Behind a robot's tool flange, a thin gear cup must drive the flange, and the flange's bearing must be clamped. One part does both. Positions are in mm from the near face of the bearing's inner ring.

- Inner ring: bore 40, its face 40 to 52 across, 10 wide, backed by a shoulder on the flange. It must be nipped by 0.01 to 0.03 mm, no more, although widths vary.
- Flange: its end, 40 across, stands back at +0.15 and has a recess 30 across with its floor at +3.5. The floor has six M5 threads on a 19 mm circle and three fixed 3 mm pins on a 21 mm circle, midway between threads.
- Gear cup: its boss, with an 11 mm bore and the same hole pattern, lies at −5. The screws pass through it.
- The surrounding bore is 60 wide.
- Torque 34 N m peak.
- 300 a year.

If the screws pressed on the bearing ring alone, their whole force would go through it. So the hub has two contact faces, and the screws seat the stronger one solid.

It is turned from C45 bar. A pilot of 29.98 mm enters the flange's recess and rests on its floor. A rim 46 mm across and 5 mm thick overlaps the ring by 3 mm and keeps off the outer ring. The pilot is 3.48 mm long and the recess's floor lies 3.5 from the ring's near face, so the rim nips the ring by 0.02 mm as the pilot seats. Ring widths vary by more than that, so the pilot is faced to suit each measured bearing and flange.

Six 5.5 mm holes pass the M5 screws. At 10.5 kN each they carry 6 × 10,500 × 0.15 × 0.0095 = 90 N m by friction. Three holes reamed to 3.06 mm slip over all the pins at once. The 11 mm bore matches the cup's.

The model, in build123d:

```python
"""Output hub. z points toward the tool; the near face of the bearing's inner ring lies at z = 98."""

import math
from collections import namedtuple
from build123d import *

X, Y, Z = Vector(1, 0, 0), Vector(0, 1, 0), Vector(0, 0, 1)
DRILL_POINT = 140
Flat = namedtuple("Flat", "at up along length width stock")  # a face, with the stock above it
Ring = namedtuple("Ring", "at up outer inner height spigot", defaults=(0,))  # a round face; spigot: height of the pilot left inside it
Bore = namedtuple("Bore", "at up steps")  # steps: (diameter, depth, diameter as cast)
Slot = namedtuple("Slot", "a b up width height")  # a round-ended pocket with its floor from a to b
Bevel = namedtuple("Bevel", "a b up d")  # the track of a 90 degree chamfer mill whose tip runs from a to b
Undercut = namedtuple("Undercut", "at up d width bore")  # a groove or back face inside a bore
Drilled = namedtuple("Drilled", "at up d depth sink point", defaults=(None, DRILL_POINT))  # sink: a counterbore's (diameter, depth)
Reamed = namedtuple("Reamed", "at up d depth")
Tapped = namedtuple("Tapped", "at up d depth")
Round = namedtuple("Round", "start outside inside crown", defaults=((), 0))  # turned about z, in steps of (diameter, up to z); crown: the last edge's radius


def frame(at, up):
    """The plane through a point that faces up; its x follows the piece's x where it can."""
    return Plane(at, x_dir=Y if abs(up.X) > 0.99 else X - up * up.X, z_dir=up)


def circle(at, up, diameter, angles, start=0):
    """Points on a bolt circle: a count, or the angles themselves."""
    angles = [start + 360 * k / angles for k in range(angles)] if isinstance(angles, int) else angles
    return [frame(at, up).from_local_coords(Vector(diameter / 2, 0).rotate(Axis.Z, a)) for a in angles]


LEAD_IN = 0.5
CHAMFER_REACH = 35
DOWEL_PLAY = 0.06  # the oversize reamer for a piece that slips over three dowels at once
PITCH = {3: 0.5, 4: 0.7, 5: 0.8, 6: 1, 8: 1.25, 10: 1.5, 12: 1.75, 16: 1.5}
CUP_PCD = 19
CUP_HOLE = 5.5
CUP_DOWEL_PCD, CUP_DOWEL_ANGLES = 21, [90, 210, 330]  # the dowels clock the cup; its boss is ordered so drilled
TWIST_CUP_Z = 93
TOOL_BEARING_Z = 98
FLANGE_FLOOR, RING_NIP = 101.5, 0.02
OUTPUT_HUB = Round(TWIST_CUP_Z, [(46, TOOL_BEARING_Z + RING_NIP), (29.98, FLANGE_FLOOR)], [(11, FLANGE_FLOOR)])
OUTPUT_HUB_HOLES = Drilled(circle((0, 0, FLANGE_FLOOR), Z, CUP_PCD, 6), Z, CUP_HOLE, 9.5)
OUTPUT_HUB_DOWELS = Reamed(circle((0, 0, FLANGE_FLOOR), -Z, CUP_DOWEL_PCD, CUP_DOWEL_ANGLES), Z, 3 + DOWEL_PLAY, 9.5)


def outline(*corners):
    """A face round circles (x, y, r), anticlockwise, joined by tangents. r = 0 is a sharp corner, r < 0 a hollow."""
    runs = []
    for (x0, y0, r0), (x1, y1, r1) in zip(corners, corners[1:] + corners[:1]):
        angle = math.atan2(y1 - y0, x1 - x0) - math.acos((r0 - r1) / math.hypot(x1 - x0, y1 - y0))
        normal = Vector(math.cos(angle), math.sin(angle))
        runs.append((Vector(x0, y0) + normal * r0, Vector(x1, y1) + normal * r1))
    edges = []
    for (a, b), (c, _) in zip(runs, runs[1:] + runs[:1]):
        edges.append(Edge.make_line(a, b))
        if (c - b).length > 1e-6:
            edges.append(Edge.make_tangent_arc(b, b - a, c))
    return Face(Wire(edges))


def panel(x0, x1, y0, y1, r=0):
    return outline((x0 + r, y0 + r, r), (x1 - r, y0 + r, r), (x1 - r, y1 - r, r), (x0 + r, y1 - r, r))


def spun(*points, plane=Plane.XY):
    """A section of (radius, height) revolved about the plane's normal."""
    with BuildPart() as body:
        revolve(Face(Wire.make_polygon([(r, 0, z) for r, z in points])), Axis.Z)
    return body.part.moved(plane.location)


def tube(outer, inner, z0, z1, plane=Plane.XY):
    return spun((inner / 2, z0), (outer / 2, z0), (outer / 2, z1), (inner / 2, z1), plane=plane)


def section_of(piece):
    """The (radius, z) corners of a turned piece, anticlockwise, with a lead-in on every outer edge."""
    def stairs(steps):
        return [(d / 2, z) for (d, to), since in zip(steps, [piece.start] + [to for _, to in steps]) for z in (since, to)]

    end = piece.outside[-1][1]
    inside = list(piece.inside) + ([] if piece.inside and piece.inside[-1][1] == end else [(0, end)])
    corners, points = [Vector(p) for p in stairs(piece.outside) + stairs(inside)[::-1]], []
    for before, at, after in zip(corners[-1:] + corners, corners, corners[1:] + corners):
        a, b = at - before, after - at
        if at.X > 0 and a.cross(b).Z > 0:
            size = LEAD_IN if min(a.length, b.length) > 3 * LEAD_IN else 0.3
            size = piece.crown if piece.crown and at.Y == end and a.Y > 0 else size
            points += [at - a.normalized() * size, at + b.normalized() * size]
        else:
            points.append(at)
    return [(round(p.X, 4), round(p.Y, 4)) for p in points]


def drill_point(d, angle=DRILL_POINT):
    return d / 2 / math.tan(math.radians(angle / 2))


def pilot_drill(hole):
    """Diameter and depth of the drill that goes before a tap or reamer."""
    if isinstance(hole, Tapped):
        return round(hole.d - PITCH[hole.d] + 0.001, 1), hole.depth + 2 * PITCH[hole.d]
    return (round(hole.d - 0.2, 1), hole.depth + 1) if isinstance(hole, Reamed) else (hole.d, hole.depth)


def removed_by(cut):
    """The solids that a machined feature takes away."""
    if isinstance(cut, Flat):
        place = Plane(cut.at, x_dir=cut.along, z_dir=cut.up)
        return [Solid.extrude(place * panel(-cut.length / 2, cut.length / 2, -cut.width / 2, cut.width / 2), cut.up * cut.stock)]
    if isinstance(cut, Slot):
        run = Vector(cut.b) - Vector(cut.a)
        place = Plane(cut.a, x_dir=run, z_dir=cut.up)
        return [Solid.extrude(place * outline((0, 0, cut.width / 2), (run.length, 0, cut.width / 2)), cut.up * cut.height)]
    if isinstance(cut, Bevel):
        run, r = Vector(cut.b) - Vector(cut.a), cut.d / 2
        return [Solid.extrude(Plane(cut.a, x_dir=cut.up, z_dir=run) * outline((0, 0, 0), (r, -r, 0), (r, r, 0)), run)]
    if isinstance(cut, Undercut):
        return [tube(cut.d, 0, -cut.width, 0, frame(cut.at, cut.up))]
    if isinstance(cut, Ring):
        r = cut.inner / 2
        wall = [(r - LEAD_IN, cut.height + 1), (r - LEAD_IN, cut.spigot), (r, cut.spigot - LEAD_IN)] if cut.spigot else [(r, cut.height)]
        return [spun((r, 0), (cut.outer / 2, 0), (cut.outer / 2, wall[0][1]), *wall, plane=frame(cut.at, cut.up))]
    if isinstance(cut, Bore):
        points, top = [(0, 0)], 0
        for d, depth, _ in cut.steps:
            points += [(d / 2 + LEAD_IN, -top), (d / 2, -top - LEAD_IN), (d / 2, -depth)] if top < CHAMFER_REACH else [(d / 2, -top), (d / 2, -depth)]
            top = depth
        return [spun(*points, (0, -top), plane=frame(cut.at, cut.up))]
    d, depth = pilot_drill(cut)
    mouth = cut.sink if isinstance(cut, Drilled) else (cut.d, cut.depth)
    points = [(mouth[0] / 2, 0), (mouth[0] / 2, -mouth[1]), (d / 2, -mouth[1])] if mouth else [(d / 2, 0)]
    hole = spun((0, 0), *points, (d / 2, -depth), (0, -depth - drill_point(d, getattr(cut, "point", DRILL_POINT))))
    return [hole.moved(frame(p, cut.up).location) for p in cut.at]


def listed(*features):
    """Features one by one, out of lists and out of tables by side."""
    for feature in features:
        if isinstance(feature, (list, dict)):
            yield from listed(*(feature.values() if isinstance(feature, dict) else feature))
        else:
            yield feature


def machine(*features):
    """Cuts machined features from the piece that is being built."""
    if features:
        add([solid for feature in listed(*features) for solid in removed_by(feature)], mode=Mode.SUBTRACT)


def turned(piece, *features):
    with BuildPart() as part:
        add(spun(*section_of(piece)))
        if piece.crown:
            d, end = piece.outside[-1]
            with Locations((0, 0, end - piece.crown)):
                Torus(d / 2 - piece.crown, piece.crown)
        machine(*features)
    return part.part


result = turned(OUTPUT_HUB, OUTPUT_HUB_HOLES, OUTPUT_HUB_DOWELS)
```
